This sliding carrier brings a 50 x 50 x 8 mm microfluidic chip 200 mm out of an analyzer and holds it under a laser; 300 a year. From the chip's centre and underside, y rearward: slides meet it at x ±72 (M4 at y -61, 54, 169, height 12) and, when it is out, hold it only behind y 110; two 3 mm pins at x ±22, y -6 locate the chip; its capillary hangs at y -16; a 34 x 24 heater stack, 2.2 thick, lies under it from y -8 and needs 0.3 squeeze; a lid 90.6 wide lies at height 9 on 5 mm hinge pins (y 64, height 18), its 10 mm wide hook catching a 50 x 12 x 2 keeper at y -93, height 4; two strikers sit at x ±58, y 131, height 27, and a cable clamp and two earth leads behind the lid. Tubes rise to 5 mm below the chip, stray light must be absorbed, and a hand may press with 50 N.

Chip, hinge, latch and slides must keep their places to each other, so I mill them into one piece of 6061 aluminium, 144 x 306 x 30 mm. Black anodising absorbs stray light. It also insulates, so a spot 10 mm across round each of the two earth screws must be masked or milled bare.

It is a trough. The side walls are 26 mm wide, enough for slide screws 9 mm deep, the hinge pins and an 18 mm finger pull in each. The 92 mm channel between them takes the lid.

The chip's pocket has 0.4 mm of play all round, a 1.5 mm chamfer to lead the chip in, and one cut corner. The pins do the fine locating. Notches at both sides admit the fingers.

Under the chip only 3 mm of floor is left, which keeps 2 mm from the rising tubes. A 24 x 14 mm opening passes the capillary. The heater's recess is 1.9 mm deep, so the 2.2 mm stack is squeezed by 0.3; the 1.1 mm of black floor below it stops the laser.

When the drawer is out, the chip's centre hangs 110 mm in front of the slides' hold. 50 N there makes 5.5 N m, which is 0.7 MPa in the two 26 x 30 mm walls and hardly bends them.

CAD program (CadQuery, mm):

```python
"""Drawer. Its origin is below the chip's centre, on the drawer's underside, 3 mm under that of the chip."""

import cadquery as cq

SIDES = (-1, 1)
TIGHT = {3: 2.98, 4: 3.98, 5: 4.98}  # reamed for pins that are pressed in


def grid(dx, dy, x=0, y=0):
    """The corners of a rectangle about x, y, or a pair of points if one side is 0."""
    return sorted({(x + i * dx / 2, y + j * dy / 2) for i in SIDES for j in SIDES})


ANGLE_HOLE = 15
CHIP_Y = 174
CHIP_Z = 225
CHIP = 50
CHIP_CORNER = 8
CHIP_PLAY = 0.4
CHIP_LEAD_IN = 1.5
SIPPER_Y = -16
CHIP_PINS = grid(44, 0, 0, -6)
DRAWER_X = 72
DRAWER_Y = (-100, 206)
DRAWER_Z = 222
DRAWER_H = 30
PULL_D = 18
PULLS = grid(118, 0, 0, -86)
HEATER = (-17, 17, -8, 16)
HEATER_T = 1
FOIL_T = 0.2
PAD_T = 1
PAD_SQUEEZE = 0.3
FOIL_Z = CHIP_Z - HEATER_T - FOIL_T
CHANNEL_X = 46
LID_Z = 234
LID_H = 18
PIVOT_Y = 64
LATCH_Y = -88
LATCH_Z = 247
HOOK_Z = -18
KEEPER_X, KEEPER_BOLTS = 25, grid(40, 0, 0, LATCH_Y - 5)
SLIDE_Y = 230
SLIDE_Z = 237
RUNNER_Y = SLIDE_Y - 2 - CHIP_Y  # the drawer's stops come before those of the slides
RUNNER_HOLES = (-115, 0, 115)
STRIKER_X = 58
STRIKER_Y = 290
CLAMP_X = -19
CLAMP_BOLTS = grid(38, 0, CLAMP_X, 345 - CHIP_Y)
DRAWER_EARTH = [(30, 335 - CHIP_Y), (12, 290 - CHIP_Y)]
RUNNER_SEATS = [(RUNNER_Y + y, SLIDE_Z - DRAWER_Z) for y in RUNNER_HOLES]
STRIKER_SEATS = [p for s in SIDES for p in grid(14, 0, s * STRIKER_X, STRIKER_Y - CHIP_Y + ANGLE_HOLE)]


def box(x0, x1, y0, y1, z0, z1, r=0):
    """A block between limits, its upright corners rounded by r."""
    block = cq.Workplane("XY", origin=(x0, y0, z0)).box(x1 - x0, y1 - y0, z1 - z0, centered=False)
    return block.edges("|Z").fillet(r) if r else block


def slab(length, width, z0, z1, r=0):
    return box(-length / 2, length / 2, -width / 2, width / 2, z0, z1, r)


def holes(d, depth, points, top, plane="XY"):
    return cq.Workplane(plane).workplane(offset=top).pushPoints(points).circle(d / 2).extrude(-depth)


def chip_outline(grow, z0, z1):
    a = CHIP / 2 + grow
    return (
        cq.Workplane("XY")
        .workplane(offset=z0)
        .polyline([(-a, -a), (a, -a), (a, a - CHIP_CORNER), (a - CHIP_CORNER, a), (-a, a)])
        .close()
        .extrude(z1 - z0)
        .edges("|Z")
        .fillet(3 + grow)
    )


floor, seat, bed = LID_Z - DRAWER_Z, CHIP_Z - DRAWER_Z, FOIL_Z - PAD_T + PAD_SQUEEZE - DRAWER_Z

drawer = (
    box(-DRAWER_X, DRAWER_X, *DRAWER_Y, 0, DRAWER_H, r=4)
    .cut(box(-CHANNEL_X, CHANNEL_X, *DRAWER_Y, floor, DRAWER_H))
    .cut(chip_outline(CHIP_PLAY, seat, floor))
    .edges(cq.selectors.BoxSelector((-CHIP, -CHIP, floor - 0.1), (CHIP, CHIP, floor + 0.1), boundingbox=True))
    .edges(cq.selectors.BoxSelector((-30, -30, floor - 0.1), (30, 30, floor + 0.1)))
    .chamfer(CHIP_LEAD_IN)
)

drawer = (
    drawer.cut(slab(80, 22, seat, floor, 6))  # finger notches
    .cut(box(HEATER[0] - 1, HEATER[1] + 1, SIPPER_Y, HEATER[3] + 1, bed, seat, 4))  # the black floor under the heater stops the beam
    .cut(box(-4, 4, 0, 105, bed, floor, 3.5))  # for the heater's leads
    .cut(box(-12, 12, SIPPER_Y - 7, SIPPER_Y + 7, 0, seat, 5))
    .cut(box(-KEEPER_X - 1, KEEPER_X + 1, DRAWER_Y[0] - 10, LATCH_Y + 4, LATCH_Z + HOOK_Z - DRAWER_Z, floor, 3.5))
    .cut(box(-7, 7, LATCH_Y - 5, LATCH_Y + 15, 0, floor, 3.5))  # for the hook
    .cut(holes(PULL_D, 16, PULLS, DRAWER_H))  # finger pulls
    .cut(holes(TIGHT[3], floor, CHIP_PINS, floor))
    .cut(holes(3, floor, KEEPER_BOLTS + CLAMP_BOLTS, floor))
    .cut(holes(4, 9, STRIKER_SEATS, DRAWER_H))
    .cut(holes(4, 9, DRAWER_EARTH, floor))
    .cut(holes(TIGHT[5], 2 * DRAWER_X, [(PIVOT_Y, floor + LID_H / 2)], DRAWER_X, "YZ"))
)
for s in SIDES:
    drawer = drawer.cut(holes(4, s * 9, RUNNER_SEATS, s * DRAWER_X, "YZ"))

result = drawer
```
